The pin carries a toy's front wheel, turns with it, and steers it: its far end rolls under a rail between two stops. Distances are from the inner face of whatever holds the pin axially at the bearing's outer side.

- Bearing: acetal, 1.95 mm bore, from 0.1 to 4.0 mm.
- Wheel: nylon, 3.2 mm long, from 4.2 to 7.4 mm, with a 1.42 mm bore and a 0.19 mm chamfer at its mouth. It is pressed on from the far end after the pin is in the bearing, and must not turn or shift on it.
- Rail: from 10.7 to 12.5 mm with the wheel straight, about 1 mm nearer with it swung; its underside is 0.7 mm above the pin's axis.
- Stops: two posts at 12.6 mm, set for a pin end of 1.3 mm.
- Load: 50 N upward at 5.9 mm, when a cat leans on the nose.
- 200,000 a year.

At this number a pin with a head and three diameters is headed from wire, without chips. 23MnB4 forms well and can be hardened afterwards.

The 3 mm head holds the pin in its bearing. Then the shank steps down so that each part passes freely: 1.8 mm in the bearing, 1.5 mm knurled for the wheel, and 1.3 mm at the end, which slips through the wheel's 1.42 mm bore. The 45 degree step at 4.2 mm stops the wheel. The end is 13.6 mm from the head, 1 mm past the middle of the stops, and its top runs 0.05 mm under the rail.

With 50 N on the wheel, the rail takes 50 x 3.85 / 9.55 = 20 N. Where the 1.3 mm end begins, 4.1 mm from the rail's middle, that bends the pin to 83 N mm / 0.216 mm³ = 380 MPa, which hardened steel bears.

The part in build123d (millimetres):

```python
"""Front pin."""

from build123d import *

HEAD_D = 3
HEAD_H = 0.7
END_PLAY = 0.2
FRONT_W = 3
PIVOT_Y = 5
ARM_HALF = 0.8
FRONT_PIN_Y, FRONT_PIN_L = PIVOT_Y + ARM_HALF + END_PLAY / 2, 13.6
FRONT_JOURNAL_D, FRONT_SEAT_D, FRONT_END_D = 1.8, 1.5, 1.3
FRONT_PIN_STEPS = [(FRONT_JOURNAL_D, FRONT_PIN_Y - FRONT_W / 2 - END_PLAY), (FRONT_SEAT_D, FRONT_PIN_Y + FRONT_W / 2), (FRONT_END_D, FRONT_PIN_L)]
MAX_Z = (Align.CENTER, Align.CENTER, Align.MAX)


def shank_outline(steps):
    """(radius, z) corners of a pin's shank from under its head: each step is a 45 degree cone, and the tip is chamfered."""
    corners = [(steps[0][0] / 2, 0)]
    for (d, end), (next_d, _) in zip(steps, steps[1:]):
        corners += [(d / 2, end), (next_d / 2, end + (d - next_d) / 2)]
    d, end = steps[-1]
    return corners + [(d / 2, end - 0.2), (d / 2 - 0.2, end), (0, end)]


steps = FRONT_PIN_STEPS

with BuildPart() as pin:
    with BuildSketch(Plane.XZ):
        Polygon((0, 0), *shank_outline(steps), align=None)
    revolve(axis=Axis.Z)
    Cylinder(HEAD_D / 2, HEAD_H, align=MAX_Z)
    fillet(pin.faces().sort_by(Axis.Z)[0].edges(), 0.25)

result = pin.part
```
